- The moving wall of an air-pressure regulator: air below, a spring above. It must seal at rim and centre and follow the plate 1.5 mm down and 1 mm up without drag.
- Datum: the body's seat, a flat ring from 27 to 34.4 mm diameter.
- Rim: a ring above clamps the zone from 30 to 34 mm diameter to a height of 1.8. Its 29.4 mm wall reaches down to 1.1.
- Centre: gripped between two 18 mm discs, at 0 and 1.1, round a 9 mm shoulder.
- A polyester ply, 0.3 mm thick and 32.4 mm across, is bonded in as the top layer, from 0.8 to 1.1. It has a ring-shaped fold 0.9 mm high, midway between 18 and 27 mm diameter.
- Up to 16 bar from below; oil mist, 5 to 45 °C.
- 20,000 a year.

Oil mist rules out natural rubber, so I take nitrile and cure it straight onto the ply. The fabric carries the pressure: across the fold that is 1.6 MPa x 2.35 mm radius, about 4 N per millimetre. The rubber only has to seal, and 0.8 mm is enough.

It follows the ply's fold. The arc is about 4.3 mm long over a 3.7 mm chord, and the full 1.5 mm downward stroke needs only 4.0 mm, so the membrane rolls and does not stretch.

At the rim a bead from 30 to 34 mm is 2.2 mm high and is clamped to 1.8, a squeeze of 18%. The ply ends inside it, which anchors the fabric. Round the 9 mm hole a second bead stands 0.2 mm proud below, so the discs squeeze the centre too. The mould's flash falls on the edges of rim and hole, away from the sealing faces.

The part in CadQuery (millimetres):

```python
"""Diaphragm. One fold between two beads: the plate squeezes the inner one, the slip ring the rim, in which the ply ends."""

import cadquery as cq

DIAPHRAGM_D = 34
CHAMBER_D = 27
MEMBRANE_T, PLY_T, PLY_D, FOLD, SQUEEZE = 1.1, 0.3, 32.4, 0.9, 0.2  # the fabric ply counts in the membrane
PLATE_D = 18
STUD_SHOULDER = 9
RIM_BORE = 30
RIM_T = 2.2
RIM_GLAND = 1.8


def folded_sheet(low, high, outside):
    """A layer of the membrane, with its fold between plate and rim."""
    start, end, middle = STUD_SHOULDER / 2, outside / 2, (PLATE_D + CHAMBER_D) / 4
    half_low, half_high = ((CHAMBER_D - PLATE_D) / 4 - 0.4 * (2 - z / MEMBRANE_T) for z in (low, high))
    return (
        cq.Workplane("XZ")
        .moveTo(start, low)
        .lineTo(middle - half_low, low)
        .threePointArc((middle, low + FOLD), (middle + half_low, low))
        .lineTo(end, low)
        .lineTo(end, high)
        .lineTo(middle + half_high, high)
        .threePointArc((middle, high + FOLD), (middle - half_high, high))
        .lineTo(start, high)
        .close()
        .revolve(360, (0, 0, 0), (0, 1, 0))
    )


def make_diaphragm_ply():
    """Polyester fabric on the spring's side, which carries the pressure across the fold."""
    return folded_sheet(MEMBRANE_T - PLY_T, MEMBRANE_T, PLY_D)


diaphragm = folded_sheet(0, MEMBRANE_T - PLY_T, PLY_D)
for bore, low, high in ((STUD_SHOULDER, -SQUEEZE, 0), (RIM_BORE, (RIM_GLAND - RIM_T) / 2, (RIM_GLAND + RIM_T) / 2)):
    outside = bore + DIAPHRAGM_D - RIM_BORE
    bead = cq.Workplane("XY", origin=(0, 0, low)).circle(outside / 2).circle(bore / 2).extrude(high - low)
    diaphragm = diaphragm.union(bead)

result = diaphragm.cut(make_diaphragm_ply())
```
